At the end of each arm of a toy quadcopter, one part carries motor, gearing and rotor, and stands the craft on the floor. Datum: rotor axis at floor level, X outward; sizes in mm.

- Arm: 3 × 3 tube, axis at Z 29.5, coming from −X and ending at X −28; leads leave its 2 mm bore. It is glued.
- Motor: 8.5 × 20, axis at X −11.58, front face down at Z 22, with a 4.05 pinion below it.
- Rotor shaft: two bushes, 4 outside and 2 long, at Z 20.5 to 22.5 and 35.3 to 37.3.
- Gear: 20.2 across, Z 18.1 to 20.1, inserted from below and shielded from side knocks.
- Lamp: 3 across, facing down at X −24.8.
- Motor cover: seats at X −20.8, Z 39, on one 1.7 × 6 screw.
- Blades sweep above Z 49.
- Floor load 7.5 N; drops from 1.5 m.
- Moulds may have two side slides.
- 200,000 a year.

Holding the gear centres in one piece matters most, so motor seat, bush tower and foot are a single ABS moulding. The mould parts at the deck, Z 22. One slide forms the arm's socket, the other the window between gear guard and foot.

Three crush ribs, 0.1 mm tight, grip the motor can, which rests on a ledge with a 5 mm hole for the pinion. The bushes press 0.06 mm tight into a 6.2 mm tower, which two webs tie to the motor barrel.

The gear guard has 12.5 mm outer radius and a 1.5 mm wall, which leaves 0.9 mm round the gear. It opens downward. Two legs carry its wall on to the floor, where a loop joins them 3 mm further out. The gear reaches down to Z 18.1, so a guard that ended at Z 19 would leave its lowest 0.9 mm open to a side knock over the window. The guard's lower edge is therefore at Z 17.5, 0.6 mm below the gear.

The floor load at the loop's edge puts 7.5 × 53.5 = 401 N·mm on the socket's mouth. The socket is 10 mm deep, with a ridge above and a keel running down to the deck. Small ribs inside centre the tube and leave room for glue.

The model, in FreeCAD:

```python
"""Pod."""

import math
import FreeCAD as App
import Part
from FreeCAD import Vector

ARM = 114  # centre to rotor axis
WALL, RIB, DRAFT, LEAD_IN = 1, 1.2, 0.6, 0.3
PRESS, CRUSH = 0.04, 0.1  # how tight the boom's ribs are, and how loose its seat is at the far end; how tight the motor's ribs are
PLAY = 0.1
PILOT_D = 1.35
BOSS_D = 3.6
PILOT_DEEP = 5.8
BOOM = 3
BOOM_FROM = 11
BOOM_LONG = 75
BOOM_Z = 29.5
SOCKET, SOCKET_DEEP, BOOM_RIB_D, WIRE_HOLE_D = 5.2, 10, 0.5, 2.2  # the wire hole carries on the boom's 2 mm bore
HUB_FLOOR = BOOM_Z - SOCKET / 2
MODULE = 0.3
PINION_TEETH = 11
GEAR_TEETH = 66
MOTOR_X = -MODULE * (PINION_TEETH + GEAR_TEETH) / 2 - 0.03  # eased, so that the mesh runs with its centres 0.1 off either way
MOTOR_D = 8.5
GUARD_R, GUARD_WALL, GUARD_BOTTOM, DECK, DECK_THICK, SEAM = 12.5, 1.5, 17.5, 22, 1.2, 34  # the guard ends 0.6 below the gear
BOX_X, BOX_WIDE, BARREL_D, GUARD_ROOT = BOOM_FROM + BOOM_LONG - ARM, 9.4, 11.2, (-15.5, 5.2)
TOWER_D, TOWER_TOP, TOWER_BORE, WEBS_APART, LEDGE_D, CRUSH_RIB_D = 6.2, 37, 3.2, 4.4, 5, 1.4
POD_SCREW_X, CAP_SEAT, RIDGE_HIGH, KEEL = -20.8, 39, 0.6, 2.2
LAMP_X, LAMP_D = -24.8, 3
FOOT_OUT = 3  # the loop stands this far beyond the guard
LEG_KNEE, LEG_HEEL, LEG_CROTCH, LEG_HAUNCH = (7.5, 6.5), 2.5, (-7, 15), -22  # the leg's edges, seen from the side
BUSH_D = 4
BUSH_LONG = 2
BUSH_PRESS = 0.06
BUSH_PROUD = 0.3
LOWER_BUSH_Z, UPPER_BUSH_Z = DECK - DECK_THICK - BUSH_PROUD, TOWER_TOP + BUSH_PROUD - BUSH_LONG


def tan(angle):
    return math.tan(math.radians(angle))


def polar(radius, angle):
    return Vector(radius * math.cos(math.radians(angle)), radius * math.sin(math.radians(angle)), 0)


def peg(d, z0, z1, at=(0, 0), angle=DRAFT):
    """A round boss or hole, d across at z0, that narrows toward z1 by the draft angle."""
    base, way, high = Vector(at[0], at[1], z0), Vector(0, 0, math.copysign(1, z1 - z0)), abs(z1 - z0)
    if angle:
        return Part.makeCone(d / 2, d / 2 - high * tan(angle), high, base, way)
    return Part.makeCylinder(d / 2, high, base, way)


def frustum(start, end):
    """A solid with flat sides between two outlines that have the same number of corners."""
    faces = [Part.Face(Part.makePolygon(points + points[:1])) for points in (start, end)]
    for i in range(len(start)):
        faces.append(Part.Face(Part.makePolygon([start[i - 1], start[i], end[i], end[i - 1], start[i - 1]])))
    return Part.Solid(Part.Shell(faces))


def slab(points, wide, y=0):
    """A side profile (x, z), drawn out across Y."""
    corners = [Vector(x, y - wide / 2, z) for x, z in points]
    return Part.Face(Part.makePolygon(corners + corners[:1])).extrude(Vector(0, wide, 0))


def teardrop(radius, x, corners, z0, z1, inset=0, angle=DRAFT):
    """A circle at x on the X axis, with tangents back to the corners and their mirror image, all moved in by inset.

    It is raised or sunk from z0 to z1, narrowing toward z1 by the draft angle."""
    dx, dy = corners[0][0] - x, corners[0][1]
    turn = math.degrees(math.atan2(dy, dx) - math.acos(radius / math.hypot(dx, dy)))
    normals = [polar(1, turn)]
    for a, b in zip(corners, corners[1:]):
        normals.append(polar(1, math.degrees(math.atan2(b[1] - a[1], b[0] - a[0])) - 90))
    normals.append(Vector(-1, 0, 0))

    low, high = min(z0, z1), max(z0, z1)
    radii, outlines = [], []
    for z in (low, high):
        shift = inset + abs(z - z0) * tan(angle)
        radii.append(radius - shift)
        side = [Vector(x, 0, 0) + normals[0] * (radius - shift)]
        for corner, n, m in zip(corners, normals, normals[1:]):
            side.append(Vector(corner[0], corner[1], 0) - (n + m) * (shift / (1 + n.dot(m))))
        points = [Vector(x, 0, 0)] + side + [Vector(p.x, -p.y, 0) for p in reversed(side)]
        outlines.append([Vector(p.x, p.y, z) for p in points])

    nose = Part.makeCone(radii[0], radii[1], high - low, Vector(x, 0, low), Vector(0, 0, 1), 2 * turn)
    nose.rotate(Vector(x, 0, 0), Vector(0, 0, 1), -turn)
    return nose.fuse(frustum(outlines[0], outlines[1])).removeSplitter()


def guard_plan(z0, z1, inset=0, angle=DRAFT):
    """The gear guard and the box behind it."""
    return teardrop(GUARD_R, 0, [GUARD_ROOT, (BOX_X, BOX_WIDE / 2)], z0, z1, inset, angle)


def housing_plan(inset, angle=DRAFT):
    """The box and the motor barrel."""
    return teardrop(BARREL_D / 2 - inset, MOTOR_X, [(BOX_X + inset, BOX_WIDE / 2 - inset)], DECK, SEAM, angle=angle)


def web(x0, x1, y=0):
    """An upright rib along X on the deck."""
    outlines = []
    for z in (DECK, SEAM):
        shift = (z - DECK) * tan(DRAFT)
        a, b, half = x0 + shift, x1 - shift, RIB / 2 - shift
        outlines.append([Vector(a, y - half, z), Vector(b, y - half, z), Vector(b, y + half, z), Vector(a, y + half, z)])
    return frustum(outlines[0], outlines[1])


def pod_socket():
    """The outside of the boom socket, with a ridge above and a keel that runs down to the deck."""
    mouth = BOX_X - SOCKET_DEEP
    outlines = []
    for x in (mouth, BOX_X + WALL / 2):
        grow = (x - mouth) * tan(DRAFT)
        half, ridge = SOCKET / 2 + grow, RIB / 2 + grow
        top = half + RIDGE_HIGH
        outline = [(-half, -half), (half, -half), (half, half), (ridge, half), (ridge, top), (-ridge, top), (-ridge, half), (-half, half)]
        outlines.append([Vector(x, y, BOOM_Z + z) for y, z in outline])
    keel = slab([(BOX_X + WALL / 2, BOOM_Z), (mouth, BOOM_Z), (mouth, HUB_FLOOR - RIDGE_HIGH), (BOX_X + WALL / 2, DECK)], KEEL)
    return frustum(outlines[0], outlines[1]).fuse(keel).removeSplitter()


def boom_square(size, x):
    """The corners of a square round the boom's axis."""
    half = size / 2
    return [Vector(x, y, BOOM_Z + z) for y, z in ((-half, -half), (half, -half), (half, half), (-half, half))]


def boom_hole():
    """The boom's square seat in a pod, with a lead-in, and the wire hole behind it. Two ribs a side centre the boom and keep room for the glue."""
    mouth, along = BOX_X - SOCKET_DEEP, Vector(1, 0, 0)
    hole = frustum(boom_square(BOOM + PRESS + 2 * SOCKET_DEEP * tan(DRAFT), mouth), boom_square(BOOM + PRESS, BOX_X))
    for angle in (0, 90, 180, 270):
        for side in (-1, 1):
            at = polar((BOOM - PRESS + BOOM_RIB_D) / 2, angle) + polar(side * (BOOM / 2 - BOOM_RIB_D), angle + 90)
            hole = hole.cut(Part.makeCylinder(BOOM_RIB_D / 2, SOCKET_DEEP, Vector(mouth, at.x, BOOM_Z + at.y), along))
    deep, wide = 2 * LEAD_IN + PLAY, BOOM + 2 * LEAD_IN
    lead_in = frustum(boom_square(wide, mouth), boom_square(wide - 2 * deep * tan(30), mouth + deep))
    wire_hole = Part.makeCylinder(WIRE_HOLE_D / 2, SOCKET_DEEP + WALL + 0.4, Vector(mouth, 0, BOOM_Z), along)
    return hole.fuse(lead_in).fuse(wire_hole).removeSplitter()


def guard_and_foot():
    """The gear guard, two legs that carry its wall on down, and the loop that joins them at the floor."""
    # it opens downward, so the gear goes in from below
    instep = LEG_CROTCH[1] * LEG_HEEL / (LEG_HEEL - LEG_CROTCH[0])  # height of the leg's lower edge at x = 0
    guard = guard_plan(DECK, 0).cut(guard_plan(DECK, 0, GUARD_WALL, -DRAFT))
    guard = guard.common(slab([
        (BOX_X - 1, DECK + 1), (GUARD_R + 1, DECK + 1), (GUARD_R + 1, GUARD_BOTTOM), (0, GUARD_BOTTOM),
        (0, instep), LEG_CROTCH, (LEG_HAUNCH, GUARD_BOTTOM), (BOX_X - 1, GUARD_BOTTOM),
    ], 3 * GUARD_R))
    back = [(-2 * GUARD_WALL, GUARD_R)]
    loop = teardrop(GUARD_R, FOOT_OUT, back, DECK, 0).cut(teardrop(GUARD_R, FOOT_OUT, back, DECK, 0, GUARD_WALL, -DRAFT))
    loop = loop.common(slab([
        (0, GUARD_BOTTOM), LEG_KNEE, (2 * GUARD_R, LEG_KNEE[1] - 2), (2 * GUARD_R, 0), (LEG_HEEL, 0), (0, instep),
    ], 3 * GUARD_R))
    return guard.fuse(loop).removeSplitter()


def deck_box(x0, x1, wide):
    return Part.makeBox(x1 - x0, wide, DECK_THICK, Vector(x0, -wide / 2, DECK - DECK_THICK))


# the floor of box and barrel, the tower's foot and the spokes
deck = deck_box(MOTOR_X + 1 - 2 * GUARD_R, MOTOR_X + 1, 2 * GUARD_R).multiFuse([
    peg(BARREL_D, DECK, DECK - DECK_THICK, (MOTOR_X, 0), 0),
    peg(TOWER_D, DECK, DECK - DECK_THICK, angle=0),
    deck_box(MOTOR_X, 0, WEBS_APART + RIB),
    deck_box(-GUARD_R, GUARD_R, WALL),
    deck_box(-WALL / 2, WALL / 2, 2 * GUARD_R),
]).removeSplitter()
deck = deck.common(guard_plan(DECK, GUARD_BOTTOM, WALL / 2))

pocket_end = MOTOR_X - BARREL_D / 2 + 0.9
pocket = housing_plan(WALL, -DRAFT)
pocket = pocket.cut(peg(BARREL_D, DECK, SEAM, (MOTOR_X, 0)))
pocket = pocket.cut(slab([(pocket_end, DECK), (pocket_end + (SEAM - DECK) * tan(DRAFT), SEAM), (0, SEAM), (0, DECK)], 2 * BARREL_D))

# two box the tower to the barrel, and one stays the screw boss
stay_x = (POD_SCREW_X + MOTOR_X - BARREL_D / 2) / 2
webs = [
    web(MOTOR_X + MOTOR_D / 4, 0, WEBS_APART / 2),
    web(MOTOR_X + MOTOR_D / 4, 0, -WEBS_APART / 2),
    web(stay_x - TOWER_D / 2, stay_x + TOWER_D / 2),
]

pod = guard_and_foot().fuse(deck).removeSplitter()
pod = pod.fuse(housing_plan(0)).removeSplitter()
pod = pod.cut(pocket)
pod = pod.multiFuse(webs).removeSplitter()
pod = pod.fuse(peg(TOWER_D, DECK, TOWER_TOP)).removeSplitter()
pod = pod.fuse(peg(BOSS_D + 0.3, DECK, CAP_SEAT, (POD_SCREW_X, 0))).removeSplitter()
pod = pod.fuse(pod_socket()).removeSplitter()

# motor seat: three straight crush ribs with a lead-in grip the can, on a ledge that lets the pinion pass
pod = pod.cut(peg(MOTOR_D + 2 * PLAY, DECK, SEAM, (MOTOR_X, 0), -DRAFT))
crush_ribs = []
for angle in (0, 120, 240):
    spot = Vector(MOTOR_X, 0, 0) + polar((MOTOR_D - CRUSH + CRUSH_RIB_D) / 2, angle)
    crush_ribs.append(peg(CRUSH_RIB_D, DECK, SEAM - 1.5, (spot.x, spot.y), 0))
    crush_ribs.append(peg(CRUSH_RIB_D, SEAM - 1.5, SEAM - 0.3, (spot.x, spot.y), 15))
pod = pod.multiFuse(crush_ribs).removeSplitter()
pod = pod.cut(peg(LEDGE_D, DECK, GUARD_BOTTOM, (MOTOR_X, 0), 0))

# tower bore and bush seats
pod = pod.cut(peg(TOWER_BORE, TOWER_TOP, DECK))
pod = pod.cut(peg(BUSH_D - BUSH_PRESS, TOWER_TOP, UPPER_BUSH_Z, angle=0))
pod = pod.cut(peg(BUSH_D - BUSH_PRESS, GUARD_BOTTOM, LOWER_BUSH_Z + BUSH_LONG, angle=0))
pod = pod.cut(peg(PILOT_D, CAP_SEAT, CAP_SEAT - PILOT_DEEP, (POD_SCREW_X, 0)))
pod = pod.cut(peg(LAMP_D + PLAY, DECK, GUARD_BOTTOM, (LAMP_X, 0), 0))
pod = pod.cut(boom_hole())

result = pod.removeSplitter()
Part.show(result)
```
